Needed: a hood over the magnet and coil of a weighing cell, 4,000 a year. It keeps dust and loose chips away from the coil while the rest of the balance is assembled and serviced. It carries no load, but a strong magnet sits right beneath it.

Measure from the magnet's axis (x, y) and from the seat on which the cell's frame stands (z).

- Frame: 56 mm wide, with flat sides and an M3 thread in each at y = 9, z = 3.5.
- Magnet: 48 mm across.
- Moving lever: runs along y; its highest point, a screw head, is at z = 42.
- Neighbours along y: a stop at y = −25.5 and adjustable tongues at y = 26, which must stay free.
- Housing: floor at z = −2, underside of the deck at z = 52.5.

It goes on from above, after the lever is in place.

The hood only has to bridge the frame, so a U of thin sheet does it, open at both ends for the lever. I use 1 mm stainless 304, which the magnet hardly pulls; a mild steel hood would be drawn toward it and could disturb the coil.

The U is 56 mm wide inside, to fit the frame's sides, and 48 mm long, the magnet's own width. That leaves 1.5 mm to the stop and 2 mm to the tongues. Its top is at z = 45, so the inside clears the highest screw head by 2 mm. The sides run down to z = 0, level with the seat, and stay 2 mm off the floor.

One 3.6 mm hole in each side takes an M3 screw. The holes lie low, far from the bends. The blank is a rectangle with two holes, laser-cut, bent twice and tumbled so that no burr can fall into the magnet.

The model, in CadQuery:

```python
"""Cell cover.

The origin lies on the bench under the middle of the balance's pan, with the same axes as the brief:
the magnet's axis is at x = 0, y = -89 and the seat of the cell's frame at z = 17.
"""

import cadquery as cq

FRAME_W = 56
CELL_SEAT = 17
POT_Y = -89
POT_D = 48
HOOD_T, HOOD_TOP, HOOD_SCREW_Y, HOOD_SCREW_Z = 1, 62, -80, 20.5

height = HOOD_TOP - CELL_SEAT

inside = (
    cq.Workplane("XY", origin=(0, POT_Y, CELL_SEAT))
    .box(FRAME_W, POT_D, height - HOOD_T, centered=(True, True, False))
    .edges("|Y and >Z")
    .fillet(HOOD_T)
)

screw_holes = (
    cq.Workplane("YZ", origin=(0, HOOD_SCREW_Y, HOOD_SCREW_Z))
    .circle(1.8)
    .extrude(FRAME_W, both=True)
)

cover = (
    cq.Workplane("XY", origin=(0, POT_Y, CELL_SEAT))
    .box(FRAME_W + 2 * HOOD_T, POT_D, height, centered=(True, True, False))
    .edges("|Y and >Z")
    .fillet(2 * HOOD_T)
    .cut(inside)
    .cut(screw_holes)
)

result = cover
```
